- Inner skin of the starboard panel of an aircraft's inverted-V tail, which slopes 43.5° down from a flat top.
- Datum: leading edge at the panel's upper end; x down the panel, y aft.
- Section: half of a symmetrical aerofoil, about 8 mm deep. Leading edge from y = 0 at the top to −16 at x = 443; trailing edge at y = 161.
- Outer skin meets it on the chord plane; the flat top's skin meets it at x = 0 on the bisecting plane.
- Tail pod: its recess ends the panel at x = 434.
- Control surface: x = 22.8 to 406.2, hinged at y = 126.
- Servo cover: x = 261 to 315, y = 35 to 84, corner radius 4.
- Ribs at about x = 20, 120, 210 and 409; spar at y = 34. A web at y = 122 to 125 joins the two skins ahead of the control surface. A strip backs the seam of the leading edge, and an elbow backs the upper end as far as x = 12.
- Air load 30 N on the panel. Sun. 200 a year.

Mass this far aft upsets the balance, so I want the thinnest skin that the ribs and spar can hold in shape. I form it from polycarbonate to a 0.5 mm wall. White paint shields it from the sun, which would turn bare polycarbonate yellow and brittle. A hollow mould gives the true face to the air, and a half section only 8 mm deep draws easily.

Splitting the panel on its chord plane makes both skins open trays. They close over the finished frame, and each is trimmed 0.08 mm short of the plane for the glue.

The upper end is cut square to the chord plane, along the line where its outer face meets the bisecting plane, so it meets the flat top's skin in a clean mitre but for the last 2 mm at the leading edge. There each skin stops up to 0.8 mm short of the bisecting plane, and the slit of up to 1.6 mm must be filled with epoxy over the elbow before painting. Two openings are cut after forming. The one for the control surface is 1.4 mm longer at each end than the surface and starts 0.5 mm ahead of the hinge line. The one for the servo cover leaves 0.4 mm all round.

The part in build123d (millimetres):

```python
"""Starboard inner tail skin.

It is drawn as the port skin and then mirrored, so x runs from 0 to -434 down the panel. y is 1227 at the brief's datum.
z = 0 is the chord plane, and the skin lies below it. The bridge is the tail's flat top.
"""

import math
from functools import cache
from build123d import *

TAIL_WALL = 0.5
SEAM = 0.08  # half the glue line between two shells
TAIL_HALF = 0.048
TE_TRIM = 4  # the aerofoil's feather edge is trimmed back so far
SURFACE_CHORD = 35
HINGE_GAP = 0.5
BAY = (-41, 13, -17, 32)
TAIL_SERVO = (302, 1279)
TAIL_SLOPE, TAIL_PANEL, TAIL_TE = 43.5, 443, 1388
TAIL_LE = (1227, 1211)  # at the bridge, at the pod
POD_SEAT = 9
RUDDER = (22, 407)
CUT = Mode.SUBTRACT


def foil(lead, trail, ratio, inset=0.0, end=math.inf, least=0.0, count=16):
    """One side of a four-digit aerofoil as (y, height) from the nose aft; it stops at end, or where it is least high."""
    chord = trail + TE_TRIM - lead
    blunt = max(1, inset / (2 * ratio ** 2 * chord))
    rise = lambda u: ratio * chord * (2.969 * u - 1.26 * u ** 2 - 3.516 * u ** 4 + 2.843 * u ** 6 - 1.036 * u ** 8)

    def at(u):
        dy, dz = 2 * u * chord, blunt * (rise(u + 1e-5) - rise(u)) / 1e-5
        return lead + chord * u * u + inset * dz / math.hypot(dy, dz), rise(u) - inset * dy / math.hypot(dy, dz)

    a, b = 0.55, 1.0
    for _ in range(45):
        y, z = at(u := (a + b) / 2)
        a, b = (u, b) if z > least and y < end else (a, u)
    return [at(a * (k / count) ** 1.25) for k in range(count + 1)]


def tail_chord(x):
    return TAIL_LE[0] + (TAIL_LE[1] - TAIL_LE[0]) * x / TAIL_PANEL, TAIL_TE


def closed(points, *corners):
    """A face bounded by a spline through the points, and by straight lines back over the corners."""
    path = [points[-1], *corners, points[0]]
    face = Face(Wire([Edge.make_spline([Vector(p) for p in points]), *(Edge.make_line(a, b) for a, b in zip(path, path[1:]))]))
    return face if face.normal_at().Z > -0.5 else -face


def faired(rows, tolerance=0.05):
    """A solid under a smooth surface through rows of points; each row is flat, and all rows start and end on one plane."""
    skin = Face.make_surface_from_array_of_points(rows, tol=tolerance, min_deg=3, max_deg=3)
    ends = [skin.edges().sort_by_distance(row[len(row) // 2])[0] for row in (rows[0], rows[-1])]
    chords = [Edge.make_line(end @ 0, end @ 1) for end in ends]
    rims = [edge for edge in skin.edges() if edge not in ends]
    return Solid(Shell([skin, Face(Wire(rims + chords)), *(Face(Wire(pair)) for pair in zip(ends, chords))]))


def foil_body(chords, ratio, way, inset):
    """Half of a wing or tail panel through (x, lead, trail); an inset one reaches a little past the chord plane."""
    past = 0.2 * bool(inset)
    rows = [[Vector(x, y, way * z) for y, z in foil(lead, trail, ratio, inset, least=SEAM - past, count=24)] for x, lead, trail in chords]
    for row in rows:
        row[0].Z = row[-1].Z = way * (SEAM - past)
        for k in (1, 2, 3):
            row[k].Z += way * SEAM * (1 - k / 4)
    return faired(rows, 0.02)


@cache
def panel_half(way, inset=0.0):
    """The outer (way 1) or inner (-1) half of the port tail panel."""
    return foil_body([(x, *tail_chord(x)) for x in (-5 - inset, 140, 290, TAIL_PANEL - POD_SEAT + inset)], TAIL_HALF, way, inset)


def window(x0, x1, y0, y1, radius, mode=CUT):
    """A rounded rectangle in the sketch at hand."""
    with Locations(((x0 + x1) / 2, (y0 + y1) / 2)):
        RectangleRounded(x1 - x0, y1 - y0, radius, mode=mode) if radius else Rectangle(x1 - x0, y1 - y0, mode=mode)


def bay_opening(servo):
    with BuildSketch() as plan:
        with Locations(servo):
            window(BAY[0] - 0.4, BAY[1] + 0.4, BAY[2] - 0.4, BAY[3] + 0.4, 4.4, Mode.ADD)
    return plan.sketch


def surface_opening(span, trail):
    with BuildSketch() as plan:
        window(span[0] - 0.6, span[1] + 0.6, trail - SURFACE_CHORD - HINGE_GAP, trail + 20, 1.6, Mode.ADD)
    return plan.sketch


def mitre(x, toward, way):
    """What is trimmed off a skin's end, seen from above, where panel and bridge meet."""
    lean = way * math.tan(math.radians(TAIL_SLOPE / 2))
    line = [(x + toward * (z * lean - SEAM), y) for y, z in foil(*tail_chord(0), TAIL_HALF, TAIL_WALL * (way > 0))[4:]]
    (x0, y0), (x1, y1), beyond = line[0], line[-1], x + 12 * toward
    nose = x - toward * (SEAM + 0.8 * (way < 0))
    return closed(line, (x1, y1 + 14), (beyond, y1 + 14), (beyond, 2 * TAIL_LE[0] - y0), (2 * nose - x0, 2 * TAIL_LE[0] - y0))


def panel_openings(way):
    with BuildSketch() as plan:
        add(surface_opening(RUDDER, TAIL_TE))
        if way < 0:
            add(bay_opening(TAIL_SERVO))
    return plan.sketch


@cache
def panel_skin(way):
    with BuildPart() as skin:
        add(panel_half(way))
        add(panel_half(way, TAIL_WALL), mode=CUT)
        split(bisect_by=Plane.XZ.offset(-TAIL_TE))
        extrude(mitre(0, -1, way), amount=30, both=True, mode=CUT)
        extrude(panel_openings(way), amount=30, both=True, mode=CUT)
    return skin.part


part = panel_skin(-1)

with BuildPart() as piece:
    add(part.mirror(Plane.YZ))

result = piece.part
```
